This pinion drives the output wheel of a 3.43 N m servo, and its axis also has to carry a free-running gear. Measure downward from its upper thrust face, z = 0.

- Upper bush: bore 2.5 H7 with a 0.2 countersink at its lower end, from 0.2 to 3.5 above the datum; 330 N.
- A 49-tooth wheel at z 0.1 to 2.9, toothed hole 5.69 across.
- Output wheel: 34 teeth, module 0.5, 20 degrees, shift -0.5, 11.0 away, z 3.2 to 8.0; 404 N; backlash 0.05.
- Free gear: bore 3, z 8.1 to 11.4; its top face supports this part and has a 0.3 countersink.
- Lower bush: bore 2.5 H7, z 11.4 to 13.4; 240 N.
- 180 rpm, greased, assembled from above. 20,000 a year.

With 34 teeth at 11.0, this side gets ten. They carry 404 N, so the part is 16MnCr5, turned, hobbed and case-hardened, with its journals ground.

Teeth and shaft are one piece, stepped so that it drops through the free gear into the lower bush: 2.96 for the gear, then 2.46 for the bush. The thicker step is needed. The lower bush's 240 N acts about 4.2 mm from the pinion's end face, which gives 240 x 4.2 / 2.55 = 395 MPa there. At 2.46 across it would be nearly 700. A 0.3 radius eases that corner and fits the countersink.

The upper journal is 2.46 across and 3.2 long. Teeth run from z = 2.9 to 8.1 and so cover the output wheel's whole face. Above them they are turned down to 5.7 as a spigot for the wheel, standing 0.1 proud to take the thrust.

The part in FreeCAD (millimetres):

```python
"""Pinion 3. Cut on its shaft, which turns in the upper bush (in the top cover) and the lower one (in the deck), and carries gear 1, the free gear.

Drawn upside down: z counts downward from the upper thrust face, and the upper journal lies below z = 0.
"""

import math
import FreeCAD as App
import Part
from FreeCAD import Vector

PRESSURE_ANGLE = 20
PINION_3 = (0.5, 10, 0.5, 0.9)  # module, teeth, shift, addendum
BACKLASH = 0.05  # modules off each tooth, here and on the output wheel: 0.05 mm in all
ROOT_ROUND = 0.45  # modules of each gap's depth that are rounded
PLAY = 0.04  # of a journal in its bore; pressing takes up to 0.01 of it
BREAK = 0.1  # chamfer on small turned edges


def tip_d(gear):
    module, teeth, shift, addendum = gear
    return module * (teeth + 2 * addendum + 2 * shift)


def root_d(gear):
    module, teeth, shift, addendum = gear
    return module * (teeth - 2.5 + 2 * shift)


DECK_BUSH, CENTRE_BUSH = 2.5, 2.5  # bores, H7; at stall 240 and 330 N; the upper puts 25 MPa on the top cover
GEAR_3 = (PINION_3, 8.1, 5.7, 2.9)  # pinion, length, spigot_d, spigot_l
SPIGOT_LEAD = 0.2
# Journals: bore, length, root_r, lead_in
DECK_JOURNAL, CENTRE_JOURNAL = (DECK_BUSH, 2.1, 0.15, 0.2), (CENTRE_BUSH, 3.2, 0.15, 0.2)
GEAR_1_JOURNAL = (3, 2.9, 0.3, 0.05)  # gear 1 runs on the shaft of pinion 3, which a stall bends at 400 MPa at the most
ORIGIN, X_AXIS, Z_AXIS = Vector(0, 0, 0), Vector(1, 0, 0), Vector(0, 0, 1)


def polar(radius, degrees):
    return Vector(radius * math.cos(math.radians(degrees)), radius * math.sin(math.radians(degrees)), 0)


def tooth_gaps(gear, length):
    """The gaps between involute teeth, from the root to just past the tip. The first tooth lies on +x."""
    module, teeth, shift, addendum = gear
    alpha, half_pitch = math.radians(PRESSURE_ANGLE), 180 / teeth
    pitch_r = module * teeth / 2
    base_r = pitch_r * math.cos(alpha)
    tip_r, root_r = tip_d(gear) / 2 + 0.05 * module, root_d(gear) / 2
    thickness = module * (math.pi / 2 + 2 * shift * math.tan(alpha) - BACKLASH)
    flank_r = root_r + ROOT_ROUND * module
    foot, top = [math.sqrt(max((r / base_r) ** 2 - 1, 0)) for r in (flank_r, tip_r)]
    flank = [  # radius, and angle from the gap's middle
        (base_r * math.hypot(1, roll), half_pitch - math.degrees(thickness / (2 * pitch_r) + math.tan(alpha) - alpha - roll + math.atan(roll)))
        for roll in [foot + (top - foot) * math.sqrt(k / 4) for k in range(5)]
    ]
    right, left = [[polar(r, side * angle) for r, angle in flank] for side in (-1, 1)]
    arcs = [
        (right[0], right[1], right[2]),
        (right[2], right[3], right[4]),
        (right[4], Vector(tip_r, 0, 0), left[4]),
        (left[4], left[3], left[2]),
        (left[2], left[1], left[0]),
        (left[0], Vector(root_r, 0, 0), right[0]),
    ]
    outline = Part.Wire([Part.Arc(*arc).toShape() for arc in arcs])
    gap = Part.Face(outline).extrude(Vector(0, 0, length))
    return [gap.rotated(ORIGIN, Z_AXIS, (2 * k + 1) * half_pitch) for k in range(teeth)]


def section(points):
    """Half the section of a round piece, from (radius, height) points."""
    return Part.makePolygon([Vector(r, 0, z) for r, z in points])


def pinion(gear):
    """The toothed part of a compound gear's pinion, standing on its spigot."""
    teeth, length, spigot_d, spigot_l = gear
    spigot_r, tip_r = spigot_d / 2, tip_d(teeth) / 2
    half = section([
        (0, 0), (spigot_r - SPIGOT_LEAD, 0), (spigot_r, SPIGOT_LEAD), (spigot_r, spigot_l), (tip_r, spigot_l),
        (tip_r, length - BREAK), (tip_r - BREAK, length), (0, length), (0, 0),
    ])
    blank = Part.Face(half).revolve(ORIGIN, Z_AXIS, 360)
    blank = blank.rotated(ORIGIN, Z_AXIS, 180 / teeth[1])  # the seam lies in a gap, so that no tooth is split
    return blank.cut(tooth_gaps(teeth, length))


def journal(sizes):
    """A journal, standing on its rounded root."""
    bore, length, root_r, lead_in = sizes
    r = (bore - PLAY) / 2
    half = section([(r, root_r), (r, length - lead_in), (r - lead_in, length), (0, length), (0, 0), (r + root_r, 0)])
    middle = root_r * (1 - math.sqrt(0.5))
    root = Part.Arc(Vector(r + root_r, 0, 0), Vector(r + middle, 0, middle), Vector(r, 0, root_r)).toShape()
    return Part.Face(Part.Wire(half.Edges + [root])).revolve(ORIGIN, Z_AXIS, 360)


gear_length, gear_1_length = GEAR_3[1], GEAR_1_JOURNAL[1]
part = pinion(GEAR_3).multiFuse([
    journal(CENTRE_JOURNAL).rotated(ORIGIN, X_AXIS, 180),
    journal(GEAR_1_JOURNAL).translated(Vector(0, 0, gear_length)),
    journal(DECK_JOURNAL).translated(Vector(0, 0, gear_length + gear_1_length)),
])

result = part.removeSplitter()
Part.show(result)
```
